Twenty thousand pivot pins a year are needed for the legs of a small balancing robot, four per robot. The pin sits fast in a plastic part with a reamed 6 mm hole, 6.4 mm long. On it turns a hub 7.8 mm long with a flanged plastic bush at each end, 5 mm bore and flanges 0.5 mm thick. The hub should have 0.2 mm of end play in all, and come off for service with a screwdriver. It swings to and fro through up to 87° all day, without oil. In a hard landing the hub loads the pin with 85 N across its axis. Behind the seat there is room for a head of 8.6 mm.

A plain rod would need a stop at each end, and the end play would depend on how far it is pressed in. A headed pin sets itself: the 8 × 1 mm head stops against the back of the seat, and the 6.05 mm shank holds in the 6 mm hole with 0.05 mm of interference.

The shank ends 0.1 mm outside the seat. This shoulder and the pin's end bound a 4.97 mm journal 9 mm long: hub 7.8, two flanges 1.0 and play 0.2 mm. On the pin's side the end play thus depends on one ground length, not on the plastic seat. An M3 thread in the end takes a flat screw that keeps the hub on.

At the shoulder the landing bends the pin with 85 N × 4.5 mm = 380 N mm, or 32 MPa, so wear decides, not strength. I therefore choose bolt steel 23MnB4, cold headed, tapped, hardened and ground. Heading suits the number and wastes no steel on the head.

The model, in build123d:

```python
"""Long pivot pin."""

import math
from build123d import *

DRAFT = 1
BUSH_BORE = 5
BUSH_D = 6
BUSH_FLANGE_T = 0.5
LONG_PIN = (6.4, 7.8)
PIN_HEAD_D, PIN_HEAD_H, PIN_D, JOURNAL_D, END_PLAY = 8, 1, BUSH_D + 0.05, BUSH_BORE - 0.03, 0.1
PIN_THREAD, PIN_TAP_L, PIN_LEAD = (3, 0.5), 5, 0.3
HUB_GAP = 2 * END_PLAY + BUSH_FLANGE_T


def discs(d, *centres):
    with BuildSketch() as outline:
        with Locations(*(centres or [(0, 0)])):
            Circle(d / 2)
    return outline.sketch


def pad(outline, start, end, draft=DRAFT, on=Plane.XY, mode=Mode.ADD):
    """Extrudes an outline from one level to another; it narrows by the draft on its way."""
    return extrude(on.offset(start) * outline, amount=abs(end - start), dir=on.z_dir * math.copysign(1, end - start), taper=draft, mode=mode)


def pocket(outline, start, end, draft=DRAFT, on=Plane.XY):
    return pad(outline, start, end, draft, on, Mode.SUBTRACT)


def holes(d, centres, start, end, on=Plane.XY):
    return pocket(discs(d, *centres), start, end, 0, on)


def turned(profile, mode=Mode.ADD):
    """Revolves a profile of (radius, level) about Z."""
    with BuildSketch(Plane.XZ) as section:
        Polygon(*profile, align=None)
    return revolve(section.sketch, Axis.Z, mode=mode)


def pin_end(pin):
    """How far a pin stands out of its seat."""
    return HUB_GAP + pin[1] + BUSH_FLANGE_T + END_PLAY


pin = LONG_PIN

head, shank, journal, under, end = PIN_HEAD_D / 2, PIN_D / 2, JOURNAL_D / 2, -pin[0], pin_end(pin)
with BuildPart() as part:
    turned([(0, under - PIN_HEAD_H), (head - 0.2, under - PIN_HEAD_H), (head, under - PIN_HEAD_H + 0.2), (head, under), (shank, under), (shank, END_PLAY - PIN_LEAD), (shank - 0.1, END_PLAY),
            (journal, END_PLAY), (journal, end - PIN_LEAD), (journal - 0.15, end), (0, end)])
    holes(PIN_THREAD[0], [(0, 0)], end, end - PIN_TAP_L - 1.5 * PIN_THREAD[1])  # M3

result = part.part
```
